- Outer cover of the left pillar of a serving robot; it hides a steel tube and its screws.
- Datum: robot's middle on the floor; x rearward, y outward to the left, z up.
- Tube: 50 x 15 mm, leaning 11 degrees rearward, its middle line aimed at x = -106 on the floor, outer face at y = 207.5; nuts stand out to y = 215.5 between z = 270 and 385.
- Inner cover: five 3.5 mm tapping screws come outward through it at (x, z) = (-82, 317), (52, 312), (10, 429), (44, 606), seats at y = 206, and (97, 874), seat at y = 204. Its edge follows the robot's outside, 6.5 mm further in.
- Base shells below: their edge lies at z = 254 in the middle and rises by 0.6 degrees both ways, to x = -147 and 126. There it turns up, with 18 mm radii, to their rim at z = 304.
- Head above: its edge runs square to the pillar from (59, 1,023) to (141, 1,007).
- The outside must run on from the white base to the white head. Guests see and touch it; no screw may show.
- 2,000 a year.

A long visible surface with screw bosses behind it suits injection moulding in white ABS. The cover is a shallow shell, 3 mm thick, whose long edges turn in to a depth of 6 mm. That stiffens it and leaves room for the nuts. Its mould opens sideways, square to the pillar's face.

All fixing comes from inside. Five bosses meet the inner cover at the screws' seats. Their pilot holes stop 2.5 mm short of the outer surface, so nothing breaks through. The plastic also enters from inside, through a 5.5 mm stub between two bosses, and leaves no gate mark on the face.

At its foot the cover flares forward and rearward to meet the base shells, and at its top it ends square to the pillar. A 0.5 mm seam at both ends takes up tolerance. The long edges are rounded by 2 mm for hands.

The model, in build123d:

```python
"""Pillar cover left. The origin is the brief's, but y runs to the right here: the cover lies at negative y."""

import functools
import math
from build123d import *

BASE_PLAN = (243, 222, 132, 1800, 1000)
MAST_PLANS = {250: BASE_PLAN, 450: (243, 222, 131, 1900, 1000), 650: (242, 221.5, 124, 2400, 1000),
              850: (240, 219.5, 111, 3200, 1000), 1050: (236, 215.5, 100, 4000, 1000), 1250: (231, 209, 95, 4000, 1000)}
WALL = 3  # the cover's wall
THIN = 2.5  # left outside the pilot holes, and at the wings' upper edges
LIP, EDGE_R = 6, 2  # the white edge that turns in, and its blend
GAP = 0.5  # seams
DRAFT = 0.6
FAR = 300  # beyond the skin on every side
SEAM_Z, RIM_Z = 254, 304
SEAM_FRONT, SEAM_REAR, SEAM_R = -147, 126, 18
LEAN = 11
PILLAR_X = -140
PILLAR_W = 85
PILLAR_Y = 190
FLARE_FRONT = 76
FLARE_REAR = 98
NECK_W = 1042
LEANING = Location((PILLAR_X, 0, 0), (0, LEAN, 0))
PILLAR_U = PILLAR_W * math.cos(math.radians(LEAN))
COVER_SCREWS = [(-4, 322, 206), (129, 343, 206), (65.5, 450, 206), (65.5, 630, 206), (65.5, 903, 204)]  # u, w and y of the bosses between the pillar covers
FEED_AT, FEED_D = (65.5, 590, 204), 5.5  # the stub that the white cover is fed through
LOW = (Align.CENTER, Align.CENTER, Align.MIN)


def slope(degrees):
    return math.tan(math.radians(degrees))


def front_x(z):
    """The pillar's front edge at height z."""
    return PILLAR_X + z * slope(LEAN)


def leaning(u, y, w):
    """A point of the pillar in the product's frame."""
    return (LEANING * Pos(u, y, w)).position


def corner_centre(plan):
    """The centre of the corner arc that is tangent to the side arc and the end arc."""
    a, b, r, side_r, end_r = plan
    side, end = Vector(0, b - side_r), Vector(a - end_r, 0)
    way, apart = (end - side).normalized(), (end - side).length
    along = ((side_r - r) ** 2 - (end_r - r) ** 2 + apart ** 2) / (2 * apart)
    return side + way * along + Vector(way.Y, -way.X) * math.sqrt((side_r - r) ** 2 - along ** 2)


def plan_face(plan, inset=0):
    """A plan of eight tangent arcs, drawn in by inset."""
    centre = corner_centre(plan)
    a, b, r, side_r, end_r = (size - inset for size in plan)
    p = centre + (centre - Vector(0, b - side_r)).normalized() * r
    q = centre + (centre - Vector(a - end_r, 0)).normalized() * r
    points = [(q.X, -q.Y), (q.X, q.Y), (p.X, p.Y), (-p.X, p.Y), (-q.X, q.Y), (-q.X, -q.Y), (-p.X, -p.Y), (p.X, -p.Y)]
    with BuildSketch() as face:
        with BuildLine():
            for start, end, radius in zip(points, points[1:] + points[:1], (end_r, r, side_r, r) * 2):
                RadiusArc(start, end, -radius)
        make_face()
    return face.sketch


def outline(corners, inset=0):
    """A polygon of (p, q, radius) corners, drawn in by inset."""
    points = [Vector(p, q) for p, q, _ in corners]
    turn = math.copysign(1, sum(a.cross(b).Z for a, b in zip(points, points[1:] + points[:1])))
    moved, radii = [], []
    for k, (_, _, radius) in enumerate(corners):
        ways = [(b - a).normalized() for a, b in ((points[k - 1], points[k]), (points[k], points[(k + 1) % len(points)]))]
        first, second = (Vector(-way.Y, way.X) * turn for way in ways)
        moved.append(points[k] + (first + second) * inset / (1 + first.dot(second)))
        radii.append(radius and radius - math.copysign(1, ways[0].cross(ways[1]).Z * turn) * inset)
    with BuildSketch() as face:
        Polygon(*(moved if turn > 0 else moved[::-1]), align=None)
        for point, radius in zip(moved, radii):
            if radius:
                fillet(face.vertices().sort_by_distance(point)[0], radius)
    return face.sketch


def rectangle(width, height, radius, at=(0, 0)):
    return [(at[0] + p * width / 2, at[1] + q * height / 2, radius) for p, q in ((-1, -1), (1, -1), (1, 1), (-1, 1))]


def drafted(shape, start, end, draft=0, inset=0, plane=Plane.XY):
    """A plan or a list of corners, drawn from start to end along the plane's normal and narrowing by the draft on the way."""
    face = plan_face if isinstance(shape, tuple) else outline
    with BuildPart() as body:
        if draft:
            ends = (start, inset), (end, inset + abs(end - start) * slope(draft))
            loft([plane.offset(at) * face(shape, by) for at, by in ends], ruled=True)
        else:
            extrude(plane.offset(start) * face(shape, inset), end - start, dir=plane.z_dir)
    return body.part


def peg(d, length, draft=1):
    """A round boss or core pin from z = 0 to length, d across at z = 0, narrowing by the draft."""
    with BuildPart() as body:
        Cone(d / 2, d / 2 - length * slope(draft), length, align=LOW)
    return body.part


def facing(point, way):
    """A place at the point whose z axis looks along the way."""
    return Plane(point, z_dir=way).location


@functools.cache
def mast_skin(inset=0):
    with BuildPart() as skin:
        loft([Plane.XY.offset(z) * plan_face(plan, inset) for z, plan in MAST_PLANS.items()])
    return skin.part


def moulding(form, room):
    """A moulded piece is its outer form less the room that the core leaves."""
    with BuildPart() as piece:
        add(form)
        add(room, mode=Mode.SUBTRACT)
    return piece.part


def seam_z(x):
    return SEAM_Z + abs(x) * slope(DRAFT)  # the seam under the pillar covers rises from the middle by the shells' draft


def pillar_view(beyond=0):
    """The pillar from the side with its two flares, and beyond its seams by so much."""
    front, rear, radius = SEAM_FRONT + GAP - beyond, SEAM_REAR - GAP + beyond, SEAM_R - GAP
    tops = [leaning(u, 0, NECK_W - GAP + beyond) for u in (PILLAR_U, 0)]
    return [(front, seam_z(front) + GAP, radius), (0, SEAM_Z + GAP, 0), (rear, seam_z(rear) + GAP, radius), (rear, RIM_Z, 0),
            (front_x(RIM_Z) + PILLAR_W, RIM_Z, FLARE_REAR), *[(p.X, p.Z, 0) for p in tops], (front_x(RIM_Z), RIM_Z, FLARE_FRONT), (front, RIM_Z, 0)]


def run_out(start, end):
    """The core below a cover's wings, from y = -start to -end: its step leans 5 degrees."""
    return drafted(rectangle(2 * FAR, FAR, 0, (0, RIM_Z - THIN - FAR / 2)), start, end, -5, plane=Plane.XZ)


def on_cover(u, w, y):
    """A place in the left pillar, looking inward."""
    return facing(leaning(u, -y, w), (0, 1, 0))


@functools.cache
def pillar_cover_bodies():
    with BuildPart() as form:
        add(mast_skin())
        add(drafted(pillar_view(10), PILLAR_Y, 230, 1, -0.4, Plane.XZ), mode=Mode.INTERSECT)
        fillet([edge for edge in form.edges() for box in [edge.bounding_box()] if box.max.Y < -PILLAR_Y - 5 and RIM_Z - 1 < box.min.Z < NECK_W / 2], EDGE_R)
        add(drafted(pillar_view(), PILLAR_Y, 230, 1, -0.4, Plane.XZ), mode=Mode.INTERSECT)
    with BuildPart() as room:
        add(drafted(pillar_view(24), PILLAR_Y, 230, 1, WALL - 0.4, Plane.XZ))
        add(run_out(220, 150))
        add(mast_skin(WALL), mode=Mode.INTERSECT)
        add(mast_skin(LIP))
        add(on_cover(*FEED_AT) * Rot(180, 0, 0) * peg(FEED_D, 20, -1), mode=Mode.SUBTRACT)
        for u, w, y in COVER_SCREWS:
            add(on_cover(u, w, y) * Rot(180, 0, 0) * peg(6.4, 20, -DRAFT), mode=Mode.SUBTRACT)
        with BuildPart():
            for u, w, y in COVER_SCREWS:
                add(on_cover(u, w, y - 1) * Rot(180, 0, 0) * peg(2.9, 20, GAP))
            add(mast_skin(THIN), mode=Mode.INTERSECT)
    return form.part, room.part


result = moulding(*pillar_cover_bodies())
```
